A carriage is wound along its rail by a handwheel pinion, and this toothed bar is what the pinion pulls on. The pinion has 20 teeth of module 2, 20 degree pressure angle, 18 mm wide, starting 1 mm from the rail's outer side face. Its axis is 25 mm above the rail's top and travels from 175 mm ahead of the rail's middle to 555 mm behind it. The rail is 21 mm high and 1,380 mm long, and its side can take M6 threads 13 mm deep. A strip below leaves room down to 19 mm under the rail's top. Expect 300 N along the bar in use and 1 kN when someone heaves against a stop. The mesh is set by hand at assembly, in a dusty shop. Yearly need: 40.

The pinion's pitch radius is 20 mm, so the rack's pitch line must lie 5 mm above the rail's top. A bar 25 mm high does this: it starts 18 mm below the rail's top, 1 mm clear of the strip, and its teeth end 7 mm above.

It is cut from bright C45 bar, 20 mm wide, which covers the 18 mm pinion with 1 mm each side. At 1 kN a tooth sees 1,000 / (18 x 2 x 0.48) = 58 MPa, so it needs no hardening. The length of 900 mm covers the 730 mm of travel with teeth to spare at both ends. The tooth spaces are 0.1 mm wider than half the pitch, for play in the mesh, as dust will get in.

Five M6 screws, 200 mm apart, enter the rail at half its height. Their clamping, about 5 x 9 kN x 0.15 = 6.7 kN, holds the 1 kN by friction.

The model, in FreeCAD:

```python
"""Rack. Its origin lies on the rail's outer side face, at the middle of the bar's underside:
18 mm below the rail's top and 174.6 mm behind the rail's middle. x points away from the rail, y to the rear, z up."""

import FreeCAD as App
import Part
from FreeCAD import Vector
from math import pi, radians, tan

CLEAR = {4: 4.5, 6: 6.6, 8: 9, 10: 11, 12: 13.5, 16: 17.5}  # ISO 273, medium
PRESSURE_ANGLE = 20
RACK_MODULE = 2
RACK_BACKLASH = 0.2
RACK_L, RACK_W, RACK_H, RACK_GAPS = 900, 20, 25, 141
RACK_PITCH = pi * RACK_MODULE
RACK_SCREW_Z = 7.5
RACK_SCREW_YS = [200 * (k - 2) for k in range(5)]


half, lean = (RACK_PITCH / 2 + RACK_BACKLASH / 2) / 2, tan(radians(PRESSURE_ANGLE)) * RACK_MODULE
root = RACK_H - 2.25 * RACK_MODULE

points = [Vector(0, -RACK_L / 2, 0), Vector(0, -RACK_L / 2, RACK_H)]
for k in range(RACK_GAPS):
    y = (k - (RACK_GAPS - 1) / 2) * RACK_PITCH
    points += [
        Vector(0, y - half - lean, RACK_H),
        Vector(0, y + 1.25 * lean - half, root),
        Vector(0, y + half - 1.25 * lean, root),
        Vector(0, y + half + lean, RACK_H),
    ]
points += [Vector(0, RACK_L / 2, RACK_H), Vector(0, RACK_L / 2, 0)]

rack = Part.Face(Part.makePolygon(points + [points[0]])).extrude(Vector(RACK_W, 0, 0))
for y in RACK_SCREW_YS:
    rack = rack.cut(Part.makeCylinder(CLEAR[6] / 2, RACK_W, Vector(0, y, RACK_SCREW_Z), Vector(1, 0, 0)))

result = rack
Part.show(result)
```
